- One of four landing legs of a 3.2 kg quadcopter that may carry 2 kg more.
- Mates with the underside of a motor seat, a round pad of 48 mm, 161 mm above the ground. The pad is hollowed from below: its 1.2 mm rim and four bosses, 6.5 mm wide round the threads, end in one plane.
- The pad has four M3 threads on a 33 mm circle, at 45 degrees to the arm. The motor's own screw heads are sunk inside the pad.
- Hard landing: 122 N along the leg. Allow 30 N sideways at the foot.
- Grass, gravel, rain and sun, 0 to 40 °C.
- Customers replace a broken leg on site with a hex key.
- Every gram counts against flight time.
- 1,200 a year.

At 1,200 a year a mould pays, and glass-filled nylon stands knocks at low weight. The leg is a hollow cone, 25 mm wide under the flange and 10 mm at the foot, with walls of about 1.3 mm. The cone is its own draft: the core draws out of the open top, and the mould needs no slides.

The wide end sits where the sideways load bends most. With 30 N at the foot the stress is about 9 MPa both half way up and under the flange, so the taper spreads it evenly. The 122 N along the leg adds under 4 MPa at the foot.

A flange of 44 x 3 mm stays inside the 48 mm pad, bears on its four bosses and takes the four screws in 3.4 mm holes. They stand outside the cone, so a key reaches them from below. The foot is closed by a 2 mm floor. The leg weighs about 19 g.

The part in CadQuery (millimetres):

```python
"""Leg."""

import cadquery as cq

M3_FREE = 3.4
ARM_Z = 161
LEG_PCD, LEG_FLANGE_D, LEG_FLANGE_T, LEG_TOP_D, LEG_FOOT_D, LEG_WALL = 33, 44, 3, 25, 10, 1.3


def outline(corners):
    """A sketch through corners (x, y) or (x, y, radius)."""
    corners = [(*c, 0)[:3] for c in corners]
    points = [c[:2] for c in corners]
    sketch = cq.Sketch().polygon(points + points[:1])
    for x, y, r in corners:
        if r:
            sketch.reset().vertices(cq.selectors.NearestToPointSelector((x, y, 0))).fillet(r)
    return sketch.reset()


top, foot, neck = LEG_TOP_D / 2, LEG_FOOT_D / 2, ARM_Z - LEG_FLANGE_T
profile = outline([
    (0, 0),
    (foot, 0, 1),
    (top, neck, 1),
    (LEG_FLANGE_D / 2 - 0.1, neck, 0.8),
    (LEG_FLANGE_D / 2, ARM_Z),
    (top - LEG_WALL + 0.1, ARM_Z),
    (foot - LEG_WALL + 0.1, 2, 1),
    (0, 2),
])
leg = cq.Workplane("XZ").placeSketch(profile).revolve(360, (0, 0, 0), (0, 1, 0))

holes = (
    cq.Workplane("XY", origin=(0, 0, ARM_Z))
    .polarArray(LEG_PCD / 2, 45, 360, 4)
    .circle(M3_FREE / 2)
    .extrude(-(LEG_FLANGE_T + 1))
)

result = leg.cut(holes)
```
